This is the service door in the rear of a robot's painted ABS base band. Staff open it to reach fuses, and it carries the charging fittings. The datum is the midpoint between the dock contacts, with y up the face.

The band's notch has sides at x = ±145, a top edge at y = 25 and 3 mm corners; it is open at the band's lower rim, y = −57. Behind it, two jambs lie 3 mm below the band's outer face, with M4 inserts at (±133, −30) and (±133, 12). Their inner edges are at x = ±121.

It carries M6 contacts at x = ±30, an M12 receiver at 0, an M19 key switch at −90 and an M16 charge socket at 90, all at y = 0. Dock fingers press each contact with 2 N. It must sit flush. Quantity: 100 a year.

To sit flush on the jambs the hatch must be 3 mm thick. ABS sheet takes the same paint as the band, and a CNC router cuts outline and holes in one go without tooling. A laser would melt the edges and give off toxic fumes, hydrogen cyanide among them.

The outline is 289 × 81 mm, which leaves 0.5 mm at each side and about 0.6 mm at the top. Its 3 mm corners follow the notch. The four screw holes are 4.5 mm for M4. The threaded fittings get 0.3 mm of play, so their holes are 12.3, 16.3 and 19.3 mm; the contacts have 6.6 mm.

The sheet spans 242 mm between the jambs. With both fingers pressing, 4 N at the middle bends it by less than 3 mm even if its ends were free to tilt, and the screws hold them. The sprung fingers follow that.

CAD program (FreeCAD, mm):

```python
"""Hatch. Four screws free it; its leads are long enough for it to lie on the floor."""

import FreeCAD as App
import Part
from FreeCAD import Vector

CLEAR = {3: 3.4, 4: 4.5, 5: 5.5, 6: 6.6, 8: 9.0}


def both(*points):
    """Each point on the -X side, then on the +X side."""
    return [(side * x, y) for side in (-1, 1) for x, y in points]


WALL = 3
HATCH_NOTCH = (290, 82, 3)
HATCH, HATCH_DROP = (289, 81), 16  # width and height; the outline's middle lies this far below the contacts
HATCH_SCREW_X = 133
HATCH_SCREW_Y = (-30, 12)
HATCH_SCREWS = both(*[(HATCH_SCREW_X, y) for y in HATCH_SCREW_Y])
CONTACT_X, KEY_X, SOCKET_X = 30, -90, 90  # dock contacts, key and charge socket on the hatch
KEY_D = 19
SOCKET_D = 16
RECEIVER_D = 12
PANEL_PLAY = 0.3


def holes(table, thickness):
    """Cylinders for round holes from {diameter: places}."""
    return [
        Part.makeCylinder(d / 2, thickness + 2, Vector(x, y, -1))
        for d, places in table.items()
        for x, y in places
    ]


def plate(size, radius, thickness, table, at=(0, 0)):
    """A flat plate with round corners and round holes."""
    width, height = size
    corner = Vector(at[0] - width / 2, at[1] - height / 2, 0)
    part = Part.makeBox(width, height, thickness, corner)
    part = part.makeFillet(radius, [e for e in part.Edges if e.BoundBox.ZLength > thickness / 2])
    if table:
        part = part.cut(holes(table, thickness))
    return part


CONTACT_HOLES = {CLEAR[6]: both((CONTACT_X, 0)), RECEIVER_D + PANEL_PLAY: [(0, 0)]}

table = {CLEAR[4]: HATCH_SCREWS, **CONTACT_HOLES, KEY_D + PANEL_PLAY: [(KEY_X, 0)], SOCKET_D + PANEL_PLAY: [(SOCKET_X, 0)]}

result = plate(HATCH, HATCH_NOTCH[2], WALL, table, (0, -HATCH_DROP))
Part.show(result)
```
